The end of a hydraulic cylinder's rod must run straight, so its cross pin carries a guiding element at each end. Each runs in a steel slot 30 mm wide and 15 mm deep. The pin's end is ground to 15.95 mm and is 14 mm long from its shoulder. A flat steel wall faces the shoulder at 14.5 mm and is all that keeps the element on.

It travels 300 mm at about 20 mm/s, some dozens of times a shift, and carries up to 2 kN across the slot, in either direction. The place is closed by covers and is greased only at assembly. It must not jam between the slot's two faces. Two per machine, 40 a year.

Slow rolling under 2 kN with little grease suits a plain bronze roller that is its own bearing. A needle bearing would need seals and a hardened pin in the same 14.5 mm.

It is turned from phosphor bronze bar, with the bore reamed to 16 mm for 0.05 mm of play on the pin. The pressure in the bore is 2,000 / (16 x 14) = 8.9 MPa, which is modest for this bronze at such a speed.

The outside is 29.9 mm. In a 30 mm slot it therefore touches one face at a time and rolls, whichever way the load points. The width of 14 mm leaves 0.5 mm between shoulder and wall, so it cannot bind endways or come off. Chamfers of 0.5 mm on the outer edges keep it from scraping the wall.

CAD program (build123d, mm):

```python
"""Roller."""

from build123d import *

ROLLER_D = 29.9
ROLLER_W = 14
ROLLER_BORE = 16


def turned(profile, mode=Mode.ADD):
    """Revolves (diameter, z) points about Z."""
    with BuildSketch(Plane.XZ) as section:
        Polygon(*[(d / 2, z) for d, z in profile], align=None)
    revolve(section.sketch, axis=Axis.Z, mode=mode)


with BuildPart() as roller:
    turned([(ROLLER_BORE, 0), (ROLLER_D - 1, 0), (ROLLER_D, 0.5), (ROLLER_D, ROLLER_W - 0.5), (ROLLER_D - 1, ROLLER_W), (ROLLER_BORE, ROLLER_W)])

result = roller.part
```
